Needle for picking up cloth, fleece and foam; 3,000 a year. It slides at 30° to the sole of a gripper.

The heel is the datum. It stands on the floor of a hole 1.55 mm wide and 9 mm deep in a carrier that pushes it. Further along, it runs through a 1.8 mm guide in PTFE and leaves through the sole.

With the carrier fully in, the needle's axis meets the sole 31 mm from the heel, and the point must then reach 7 mm below the sole. The carrier draws back 15 mm, after which the point must be inside.

Each needle pushes with up to 12 N. One alone may have to hold 0.5 kg of hanging cloth, some 15 mm from its support. The air may be damp, and the point must stay sharp.

A depth of 7 mm at 30° takes 14 mm of needle beyond the sole. With the 31 mm inside, the length is 45 mm. Drawn back by 15 mm, the point lies 1 mm up the guide, 0.5 mm above the sole.

420 stainless resists damp and can be hardened, which keeps the point sharp. The blank is turned, hardened and ground.

The diameter of 1.5 mm leaves 0.05 mm for adhesive in the carrier and 0.3 mm of play in the guide. Half a kilogram on one needle bends it with 5 × cos 30° × 15 = 65 N mm, or 197 MPa, a small part of what the hardened steel bears.

The point tapers over 4.5 mm to a flat of 0.1 mm. The heel is plain and square, since it passes the thrust to the floor of its hole.

The part in CadQuery (millimetres):

```python
"""Short needle."""

from math import cos, radians, sin
import cadquery as cq

ANGLE = 30  # needles to the sole
STROKE = 15
DEPTH = 7  # of the tips under the sole, at full stroke
SIN, COS = sin(radians(ANGLE)), cos(radians(ANGLE))
FLANK_S = 24
BARREL_LENGTH = 32
ROD_STANDOUT = 3.5  # at the end of the piercing stroke
TRAY_LENGTH = 34
NEEDLE, NEEDLE_POINT, NEEDLE_TIP = 1.5, 4.5, 0.1
NEEDLE_SEAT_DEPTH = 9
LOW_T = -2
FRONT_S = FLANK_S + BARREL_LENGTH
FLANGE_S = FRONT_S + ROD_STANDOUT + STROKE
HEEL_S = FLANGE_S - TRAY_LENGTH + NEEDLE_SEAT_DEPTH
SHORT_NEEDLE = round(HEEL_S - STROKE + (DEPTH + LOW_T * COS) / SIN, 1)
length = SHORT_NEEDLE

pin = (
    cq.Workplane("XZ")
    .polyline([(0, 0), (NEEDLE / 2, 0), (NEEDLE / 2, NEEDLE_POINT - length), (NEEDLE_TIP / 2, -length), (0, -length)])
    .close()
    .revolve(360, (0, 0), (0, 1))
)

result = pin
```
